This plate joins a tool changer to a robot wrist and houses its lock sensing. Heights z count from the seat of the changer's rear cover, angles from +x.

- Wrist: 80 mm recess; M10 on radius 62.5, every 60° from 15°; 10 mm dowel at 105°. Wrist face no lower than z −37.
- Changer: 125 mm spigot; its shoulder stays at z 7, untouched. M8 screws on radius 50, every 60° from 0°, reach z −15.5. An 8 mm pin, pressed in 8 deep, at 30°.
- A 14 mm flag moves on the axis, down to z −25.8 with 1 mm of shims, in air at 0.68 MPa through a 16 mm hole; 22 × 2 O-ring.
- Two switches, M5 × 0.5 with sealed 4 mm noses, at z −7.5 and −22, faces 7.5 mm from the axis. They are changed from the side, at 337°, with a box spanner on 8 mm nuts.
- Lead clip: M4 at 323.5°, z −22.5.
- Load: 4.9 kN sideways, 203 mm above the seat.
- 500 yearly.

The sensing sets the thickness. The flag needs a well 27 mm deep; with 28 mm of plate and the 5 mm pilot, 6 mm remain as its floor. The same 28 mm give the M8 holes 18 mm of thread and the M10 heads seats 11 mm deep.

It is 6061-T6 for low mass, turned from bar to 148 mm, milled, and drilled radially in a jig. The reamed and tapped holes are plugged while it is anodised.

The well is 14.5 mm wide, so its wall stands 0.25 mm in front of the switches' faces and guards them from the flag. A 30° cone leads the flag in. Each switch has a thread on the outside and a 4 mm bore inside for its O-ring, with a countersink between them to lead the ring in.

A slot 23 mm wide opens to the rim at 337°. Its 1.2 mm roof leaves 6.3 mm above the upper switch's axis for the spanner. The rim rises 6.5 mm round the spigot and stops 0.5 mm below the shoulder.

The part in FreeCAD (millimetres):

```python
"""Sensor plate."""

import math
import FreeCAD as App
import Part
from FreeCAD import Vector


class Thread:
    def __init__(self, d, pitch, drill, tapped=0, drilled=0):
        self.d, self.pitch, self.drill, self.tapped, self.drilled = d, pitch, drill, tapped, drilled


class Round:
    def __init__(self, d, length):
        self.d, self.length = d, length


class FaceGroove:
    def __init__(self, inside, outside, depth):
        self.inside, self.outside, self.depth = inside, outside, depth


EDGE, LEAD_IN = 0.4, 0.8  # broken edges; chamfers where pieces go together
PLAY = 0.06  # comes off each pilot; anodising takes back up to 0.03
DRILL_POINT = 140
SPIGOT_D = 125
BOLT_R, BOLTS, BOLT_D = 50, 6, 8
LOCKED = 14.5
STEP_ANGLE = 30
STEP_SMALL = Round(8, 8)
PLATE_D, PLATE_T, PLATE_RIM = 148, 28, 6.5
PILOT_D, PILOT_H = 80, 5
WRIST_R, WRIST_ANGLE, WRIST_HOLE, WRIST_SEAT = 62.5, 15, 11, Round(17.5, 11)
WRIST_DOWEL_ANGLE, WRIST_DOWEL = 105, Round(10, 12)
BOLT_THREAD = Thread(BOLT_D, 1.25, 6.8, 18, 22)
WELL_D, WELL_H, WELL_MOUTH, WELL_RAMP = 14.5, 27, 17.5, 30  # a cone leads the flag in, and the wall keeps it off the switches
WELL_GROOVE = FaceGroove(20.4, 25.7, 1.5)
BAY_ANGLE, BAY_W, BAY_R, BAY_CORNER, BAY_ROOF, BAY_FLARE = 337, 23, 21, 6.5, 1.2, 1.5  # the switches' slot; unplugged, a box spanner passes over each
CLIP_ANGLE = 323.5
CLIP_Z = -12
CLIP_THREAD = Thread(4, 0.7, 3.3, 8, 9.5)
UNLOCK_SWITCH_Z = -22
SWITCH_HEIGHTS = (UNLOCK_SWITCH_Z + LOCKED, UNLOCK_SWITCH_Z)
SWITCH_THREAD, SWITCH_BORE = Thread(5, 0.5, 4.5, 8, 9), 4
SWITCH_MOUTH_R = BAY_R - SWITCH_THREAD.drilled  # here a countersink leads the O-ring from the thread into the bore


def sin(angle):
    return math.sin(math.radians(angle))


def cos(angle):
    return math.cos(math.radians(angle))


def tan(angle):
    return math.tan(math.radians(angle))


def polar(r, angle, z=0):
    return Vector(r * cos(angle), r * sin(angle), z)


def radial(r, angle, z):
    """A place on a radius, with its own z pointing outward and its own x pointing down."""
    turn = App.Rotation(Vector(0, 0, 1), angle) * App.Rotation(Vector(0, 1, 0), 90)
    return App.Placement(polar(r, angle, z), turn)


def chamfered(corners):
    """The points of an outline whose corners are (r, z), or (r, z, chamfer)."""
    points = []
    for k, (r, z, *size) in enumerate(corners):
        for other in (corners[k - 1], corners[(k + 1) % len(corners)]) if size else ():
            part = size[0] / math.dist((r, z), other[:2])
            points.append((r + (other[0] - r) * part, z + (other[1] - z) * part))
        points += [] if size else [(r, z)]
    return points


def turned(corners):
    """The solid whose half section has these corners, revolved about z."""
    points = [Vector(r, 0, z) for r, z in chamfered(corners)]
    face = Part.Face(Part.makePolygon(points + points[:1]))
    return face.revolve(Vector(0, 0, 0), Vector(0, 0, 1), 360)


def drill_point(d, depth):
    """The tip of a drilled hole, as a corner of its half section."""
    return (0, -depth - d / 2 / tan(DRILL_POINT / 2))


def dowel_hole(d, depth):
    return turned([(0, 0), (d / 2 + EDGE, 0), (d / 2, -EDGE), (d / 2, -depth), drill_point(d, depth)])


def tapped_hole(thread):
    return turned([
        (0, 1), (thread.d / 2, 1), (thread.d / 2, -thread.tapped), (thread.drill / 2, -thread.tapped),
        (thread.drill / 2, -thread.drilled), drill_point(thread.drill, thread.drilled)])


def face_groove(groove):
    return turned([
        (groove.inside / 2, 0), (groove.outside / 2, 0),
        (groove.outside / 2, -groove.depth), (groove.inside / 2, -groove.depth)])


FLIP = App.Rotation(Vector(1, 0, 0), 180)
PLATE_SECTION = [
    (0, -WELL_H), (WELL_D / 2, -WELL_H), (WELL_D / 2, (WELL_D - WELL_MOUTH) / 2 / tan(WELL_RAMP)), (WELL_MOUTH / 2, 0),
    (SPIGOT_D / 2, 0), (SPIGOT_D / 2, PLATE_RIM, EDGE), (PLATE_D / 2, PLATE_RIM, LEAD_IN),
    (PLATE_D / 2, -PLATE_T, LEAD_IN), (PILOT_D / 2 - PLAY / 2, -PLATE_T), (PILOT_D / 2 - PLAY / 2, -PLATE_T - PILOT_H, LEAD_IN), (0, -PLATE_T - PILOT_H)]
BAY_MOUTH = math.sqrt(PLATE_D**2 - BAY_W**2) / 2 - BAY_FLARE
CLIP_HX = 10.5  # from the cable's axis to the screw

plate = turned(PLATE_SECTION)

# The bay, drawn along x with its flared mouth, then turned to its angle
outline = [
    (BAY_R, -BAY_W / 2), (BAY_MOUTH, -BAY_W / 2), (BAY_MOUTH + BAY_W / 2, -BAY_W),
    (BAY_MOUTH + BAY_W / 2, BAY_W), (BAY_MOUTH, BAY_W / 2), (BAY_R, BAY_W / 2)]
points = [Vector(x, y, -BAY_ROOF) for x, y in outline]
bay = Part.Face(Part.makePolygon(points + points[:1])).extrude(Vector(0, 0, -PLATE_T - PILOT_H))
inner_corners = [e for e in bay.Edges if e.BoundBox.XMax < BAY_R + 1 and e.BoundBox.ZLength > 1]
bay = bay.makeFillet(BAY_CORNER, inner_corners)
plate = plate.cut(bay.rotated(Vector(0, 0, 0), Vector(0, 0, 1), BAY_ANGLE))

# Each switch's thread, countersink and bore, through to the well
mouth = SWITCH_MOUTH_R - BAY_R
switch_hole = turned([
    (0, 1), (SWITCH_THREAD.d / 2, 1), (SWITCH_THREAD.d / 2, -SWITCH_THREAD.tapped),
    (SWITCH_THREAD.drill / 2, -SWITCH_THREAD.tapped), (SWITCH_THREAD.drill / 2, mouth),
    (SWITCH_BORE / 2, mouth - (SWITCH_THREAD.drill - SWITCH_BORE) / 2), (SWITCH_BORE / 2, 2 - BAY_R), (0, 2 - BAY_R)])
holes = [switch_hole.transformed(radial(BAY_R, BAY_ANGLE, z).toMatrix()) for z in SWITCH_HEIGHTS]

clip_place = radial(PLATE_D / 2, CLIP_ANGLE, CLIP_Z - CLIP_HX)
holes.append(tapped_hole(CLIP_THREAD).transformed(clip_place.toMatrix()))
holes.append(face_groove(WELL_GROOVE))

bolt_hole = tapped_hole(BOLT_THREAD)
holes += [bolt_hole.translated(polar(BOLT_R, k * 360 / BOLTS)) for k in range(BOLTS)]
holes.append(dowel_hole(STEP_SMALL.d, STEP_SMALL.length + 2).translated(polar(BOLT_R, STEP_ANGLE)))

# The wrist screws' seats also cut into the rim
wrist_hole = turned([
    (0, PLATE_RIM + 1), (WRIST_SEAT.d / 2, PLATE_RIM + 1), (WRIST_SEAT.d / 2, -WRIST_SEAT.length),
    (WRIST_HOLE / 2, -WRIST_SEAT.length), (WRIST_HOLE / 2, -PLATE_T - 1), (0, -PLATE_T - 1)])
holes += [wrist_hole.translated(polar(WRIST_R, WRIST_ANGLE + k * 360 / BOLTS)) for k in range(BOLTS)]
wrist_dowel_place = App.Placement(polar(WRIST_R, WRIST_DOWEL_ANGLE, -PLATE_T), FLIP)
holes.append(dowel_hole(WRIST_DOWEL.d, WRIST_DOWEL.length).transformed(wrist_dowel_place.toMatrix()))

for hole in holes:
    plate = plate.cut(hole)

result = plate.removeSplitter()
Part.show(result)
```
